Side wall of a mine robot's flameproof hull, 80 a year. One shape serves left and right. Coordinates are y to the rear and z above the ground, in mm.

- Closes a folded 8 mm floor: underside z 130, outer bend radius 26, sloping bow from (−558, 130) to (−689, 360), stern face at y 795.
- Carries a top flange at z 360. The chamber inside starts at z 138 and is tested at 1 MPa.
- Takes threaded bosses, 18 across, that must not open the chamber.
- Arm pivots: (−600, 300), (−275, 250), (35, 250), (345, 250). Four bosses each on a 76 circle at 45°, the first set turned 30° further.
- Damper brackets: (−414, 285), (−507, 285), (−507, 335); also (−200, 285), (−107, 285), (−107, 335), repeated at +310 and +620 in y.
- Takes a drive pad at (705, 240): a 158 disc joined with an 80 × 188 upright rectangle with R10 corners, inner corners R6.
- Wet, stony surroundings.

The pressure test sets the thickness. Between floor and flange the wall spans 222 mm, and as a strip held at both edges it sees p·b²/2t² = 222² / (2 × 10²) = 246 MPa at 10 mm. S355 yields at 355 MPa and welds well. At 8 mm the same sum gives 385, which is past yield.

The wall is one flat laser-cut plate, so all its openings come in the same cut and need no jig. Its lower corners are rounded to 26 mm to follow the floor's bends, which gives the weld an even edge.

The 28 boss holes are 18.2 across, 0.2 over the bosses, so that these drop in and are welded round. Each boss is a blind plug, so no screw reaches the chamber. The drive pad's window follows its outline with 0.1 mm all round. It leaves about 11 mm of plate towards the stern.

CAD program (CadQuery, mm):

```python
"""Hull side, drawn flat: X is the brief's y, Y its z, and Z runs through the plate's thickness."""

import math
import cadquery as cq


def circle_of(count, diameter, start=0):
    """Evenly spaced points on a pitch circle."""
    return [(diameter / 2 * math.cos(a), diameter / 2 * math.sin(a)) for a in (math.radians(start + 360 * k / count) for k in range(count))]


SIDE_T = 10
BELLY_T = 8
BELLY_BEND = 18
FLOOR_Z, SIDE_TOP = 138, 360
BOW_FOOT, BOW_TOP, STERN = -553, -680, 787  # inner faces
FLANGE_Y = (-690, STERN + BELLY_T)
BOSS_SHANK = 18
WELD_PLAY = 0.2
BAND_T = 18
TREAD_H = 12
WHEEL_D = 130
WHEEL_Z = BAND_T + TREAD_H + WHEEL_D / 2
WHEEL_Y = (-530, -105, 205, 515)
SPROCKET = (705, 240)
ARM_REACH, BOGIE_PIVOT = (170, -155), (-600, 300)
PIVOTS = [BOGIE_PIVOT, *((y - ARM_REACH[0], WHEEL_Z - ARM_REACH[1]) for y in WHEEL_Y[1:])]
STUB_TURN = (30, 0, 0, 0)  # the first stub's screws stand square to the bow
DAMPER_TOP_Z = 333
DAMPER_LEAN = (26, 0, 0, 0)
DAMPER_TOPS = [(-484, DAMPER_TOP_Z), *((y - 25, DAMPER_TOP_Z) for y in WHEEL_Y[1:])]
BASE_SCREWS = [(-15, -48), (78, -48), (78, 2)]  # they straddle the damper's line of force
BAR_AHEAD = 55
TO_DAMPER = [-1 if lean else 1 for lean in DAMPER_LEAN]
BAR_Y = [y - way * BAR_AHEAD for (y, _), way in zip(DAMPER_TOPS, TO_DAMPER)]
DRIVE_PAD, GEARBOX_FLANGE = dict(d=158, t=23, thread=15, proud=3), (80, 188, 13)  # the pad is welded through the side; both its faces are machined, for the gearbox and for the cartridge


def pad(grow=0):
    """The drive pad's outline, as thick as the side: a disc and the gearbox flange, with rounded inside corners."""
    width, height = (size + 2 * grow for size in GEARBOX_FLANGE[:2])
    return (
        cq.Workplane("XY")
        .rect(width, height)
        .extrude(SIDE_T)
        .edges("|Z")
        .fillet(10 + grow)
        .union(cq.Workplane("XY").circle(DRIVE_PAD["d"] / 2 + grow).extrude(SIDE_T))
        # the four kinks where the disc meets the flange's long sides
        .edges("|Z")
        .edges(cq.selectors.BoxSelector((-width / 2 - 1, -75, -1), (width / 2 + 1, 75, SIDE_T + 1)))
        .fillet(6 - grow)
    )


SIDE_BOSSES = {"Stub boss": [(y + a, z + b) for (y, z), turn in zip(PIVOTS, STUB_TURN) for a, b in circle_of(4, 76, 45 + turn)],
               "Screw boss": [(y + way * a, DAMPER_TOP_Z + b) for y, way in zip(BAR_Y, TO_DAMPER) for a, b in BASE_SCREWS]}


rake = (BOW_FOOT - BOW_TOP) / (SIDE_TOP - FLOOR_Z)
ahead, keel, round_off = BELLY_T * math.hypot(1, rake), FLOOR_Z - BELLY_T, BELLY_BEND + BELLY_T
side = (
    cq.Workplane("XY")
    .polyline([(BOW_TOP - ahead, SIDE_TOP), (BOW_FOOT - ahead + rake * BELLY_T, keel), (FLANGE_Y[1], keel), (FLANGE_Y[1], SIDE_TOP)])
    .close()
    .extrude(SIDE_T)
    .edges("|Z and <Y")
    .fillet(round_off)
    .faces(">Z")
    .workplane(origin=(0, 0, SIDE_T))
    .pushPoints(sum(SIDE_BOSSES.values(), []))
    .hole(BOSS_SHANK + WELD_PLAY)
    .cut(pad(WELD_PLAY / 2).translate((*SPROCKET, 0)))
)

result = side
```
